Thin cover sheets close each end of a transfer cart, and they need something to screw to along their top and bottom edges. Two corner posts stand 2,384 mm apart, and a further post joins top and bottom at the middle. From the middle, the sheets' M6 screws come at 12 and 600 mm to each side, 22 mm in from the upper and lower edges of the opening. A removable electrical panel must pass between the top and bottom members, so neither may be more than 42 mm high. A person may push or kick with 500 N halfway between posts. One piece should serve top and bottom at both ends, 200 a year. It is welded in place and painted.

Halfway between posts, 500 N over 1,190 mm gives 0.15 kN m. A 25 × 3 mm angle would see about 330 MPa. A 40 × 40 × 6 mm angle, with a modulus of 2.26 cm³, sees 66 MPa and stays within the 42 mm of height. Its inward leg gives stiffness against a kick, and its upright leg gives the sheets a flat face.

The wall is 6 mm, which holds a full diameter of M6 thread, so the covers need no nuts behind them. Four holes, 12 and 600 mm each side of the middle and 22 mm from the heel, are symmetrical. The same piece can be turned over for the other edge.

S235 angle is sawn square to 2,384 mm, so it drops between the posts. It is tapped after welding, when its final position is known.

The part in build123d (millimetres):

```python
"""End rail, along x from its middle, with its heel on the axis. It is drawn lying down: in the cart the leg on y, with the holes, stands upright, and the leg on z points inward."""

from build123d import *

RAIL_H = 107
FLOOR = RAIL_H  # heights in the cart count from the bed of the track's rails; the floor is level with their heads
PLATE = 15  # deck, webs and ribs
DECK_L, DECK_W, DECK_TOP = 4000, 2500, FLOOR + 515
UNDER = DECK_TOP - PLATE
OVERHANG = 15
BODY_X, BODY_Y = DECK_W / 2 - OVERHANG, DECK_L / 2 - OVERHANG
FASCIA_H = 120
SEAM_Z = UNDER - FASCIA_H
SKIRT_T = 3
SKIRT_LOW = FLOOR + 50
SKIRT_H = SEAM_Z - SKIRT_LOW
SIDE_SEAM = 490
SCREW_IN, SCREW_SEAM, SCREW_CORNER = 22, 12, 18  # from the upper and lower edges, from a seam, from a corner
END_SCREWS = (SCREW_SEAM, 600)
MIDDLE_SCREWS = (-SIDE_SEAM + SCREW_SEAM, 0, SIDE_SEAM - SCREW_SEAM)
POCKET_Y = 1300
POCKET_W = 200
POCKET_SCREW = 200  # either side of a pocket's middle
UPPER_SCREWS = (SIDE_SEAM + SCREW_SEAM, POCKET_Y - POCKET_SCREW)
LOWER_SCREWS = (SIDE_SEAM + SCREW_SEAM, 985, 1475)
ANGLE, ANGLE_T = 40, 6  # rails and posts behind the skirts
FRAME_X, FRAME_Y = BODY_X - SKIRT_T, BODY_Y - SKIRT_T
CLEAT_L = 2 * POCKET_SCREW - POCKET_W


def outline(*corners):
    """A face through corners (x, y), or (x, y, radius) where one is rounded."""
    if sum(a[0] * b[1] - b[0] * a[1] for a, b in zip(corners, corners[1:] + corners[:1])) < 0:
        corners = corners[::-1]
    with BuildSketch() as flat:
        Polygon(*[c[:2] for c in corners], align=None)
        for x, y, radius in (c for c in corners if len(c) == 3):
            fillet(flat.vertices().sort_by_distance((x, y, 0))[0], radius)
    return flat.sketch


def both(values):
    return sorted({s * v for v in values for s in (1, -1)})


def grid(xs, ys):
    return [(x, y) for x in xs for y in ys]


ANGLES = {  # length, and M6 holes (along, from the heel) in the leg on y and in the leg on z
    "End rail": (2 * (FRAME_X - ANGLE), grid(both(END_SCREWS), [SCREW_IN]), []),
    "Lower side rail": (2 * (FRAME_Y - ANGLE), grid(both(MIDDLE_SCREWS + LOWER_SCREWS), [SCREW_IN]), []),
    "Upper side rail": (2 * POCKET_Y - POCKET_W, grid(both(MIDDLE_SCREWS + UPPER_SCREWS), [SCREW_IN]), []),
    "Cleat": (CLEAT_L, [(0, SCREW_IN)], []),
    "Skirt post": (SKIRT_H - 2 * ANGLE, [], []),
    "Corner post": (SKIRT_H, *[grid(both([SKIRT_H / 2 - SCREW_IN]), [SCREW_CORNER - SKIRT_T])] * 2),
}


def angle_section(along_x, along_y, wall):
    return outline((0, 0), (along_x, 0), (along_x, wall), (wall, wall), (wall, along_y), (0, along_y))


name = "End rail"

length, in_y_leg, in_z_leg = ANGLES[name]
with BuildPart() as bar:
    extrude(Plane.YZ * angle_section(ANGLE, ANGLE, ANGLE_T), length / 2, both=True)
    for mouth in [Plane((x, y, 0), z_dir=(0, 0, -1)) for x, y in in_y_leg] + [Plane((x, 0, z), z_dir=(0, -1, 0)) for x, z in in_z_leg]:
        with Locations(mouth):
            Hole(3, ANGLE_T)

result = bar.part
```
